We measure airspeed on a small unmanned aircraft by the pressure in a forward-facing tube at its nose. Please design that tube.

It is bonded in a socket of 3.1 mm bore and 26 mm length, which points forward and 15 degrees to port. Take the socket's front end as zero. The mouth should stand at least 30 mm ahead of it, out of the air that the blunt nose disturbs. At the back, a silicone hose of 2.5 mm bore needs 5 mm of tube to grip, and there is room for 12 mm behind the socket. The sensor reads up to 1 kPa.

Someone will catch it with a sleeve: allow 5 N sideways at the mouth. It sees rain and -60 C. 300 a year.

The socket sets 3 mm outside, with 0.05 mm all round for glue. I take drawn 6061-T6 tube with a 2 mm bore and saw it to 71 mm, which is all its shape needs. It's anodised against the rain.

From the front, 37 mm stands free, 26 sits in the socket and 8 sticks out behind. The hose takes 5 of those 8, and stretches from 2.5 to 3 mm, so it grips without a barb.

The 5 N knock gives 5 x 37 = 185 N mm at the socket. The tube's section modulus is 2.1 mm³, so the stress is 87 MPa, well under the alloy's yield of about 240. A plastic tube of this size would bend away.

A bore of two thirds of the outside also makes the reading less sensitive to air that comes in at an angle, which matters with a 15 degree splay. The remaining error has to be calibrated.

The model, in FreeCAD:

```python
"""Probe tube. z points forward along it, and the socket's front end, the brief's zero, lies at z = 22."""

import FreeCAD as App
import Part
from FreeCAD import Vector

PROBE_LENGTH = 59
PROBE_D = 3
PROBE_BORE = 2
PROBE_TAIL = 12

start = Vector(0, 0, -PROBE_TAIL)
length = PROBE_TAIL + PROBE_LENGTH

tube = Part.makeCylinder(PROBE_D / 2, length, start)
bore = Part.makeCylinder(PROBE_BORE / 2, length + 2, start - Vector(0, 0, 1))

result = tube.cut(bore)
Part.show(result)
```
